In a mechanical bird, a thin tube turns the head from inside a hollow stem, and this part joins the tube's top to the head's gear. Take the stem's top end as zero; the stem is 2.5 mm outside and 1.7 mm inside. The tube, 1.6 mm outside with a 0.9 mm bore, ends at +0.8 mm and must hang from the stem by this part. The gear has a square hole of 1.65 mm from +1.15 to +1.95 mm, and drops on from above with the whole bird, whose body has a 2.55 mm bore that must pass over the part. A 0.7 mm needle slides up the middle, and a plate on it comes down to +3.1 mm. The torque is about 0.3 N mm, and twelve are needed a year.

Everything has to happen inside the 2.55 mm bore that passes over it. I make the part 2.4 mm across, which slides through that bore and still overlaps the stem's 1.7 mm hole by 0.35 mm all round. The tube hangs on that ledge.

From below, a 1.65 mm hole 0.8 mm deep takes the tube's end for soldering. Above it a 0.9 mm bore continues that of the tube, so the needle meets no step. The upper 0.95 mm is a square of 1.6 mm, with 0.35 mm of wall at its flats. That is ample for 0.3 N mm, and it lets the gear slide on and off freely. A small chamfer on top helps it find the hole.

At 2.1 mm long the part is too short to hold, so it is turned from brass bar with a stub, squared on the mill, and then faced to length.

CAD program (CadQuery, mm):

```python
"""Head driver. The head tube hangs by it on the stem, and its square slides into the head wheel when the bird is set on.
The stem's top end, zero in the brief, is at z = 3.4 here."""

import cadquery as cq

GAP = 0.05
TUBE_D = 1.6
TUBE_BORE = 0.9
GEAR_Z = 4.55
STEM_TOP = 3.4
TUBE_TOP = 4.2
DRIVER_D = 2.4
DRIVER_SQUARE = 1.6
DRIVER_TOP = 5.5


def turned(profile):
    """A piece turned about z from a profile of (radius, z)."""
    return cq.Workplane("XZ").polyline(profile).close().revolve(360, (0, 0, 0), (0, 1, 0))


def head_driver_blank():
    r, bore, seat = DRIVER_D / 2, TUBE_BORE / 2, (TUBE_D + GAP) / 2
    return turned([(seat, STEM_TOP), (r, STEM_TOP), (r, DRIVER_TOP - 0.2), (r - 0.2, DRIVER_TOP), (bore, DRIVER_TOP), (bore, TUBE_TOP), (seat, TUBE_TOP)])


blank = head_driver_blank()
z = DRIVER_TOP
length = DRIVER_TOP - GEAR_Z
side = DRIVER_SQUARE

result = blank.cut(
    cq.Workplane("XY", origin=(0, 0, z)).circle(side).rect(side, side).extrude(-length)
)
```
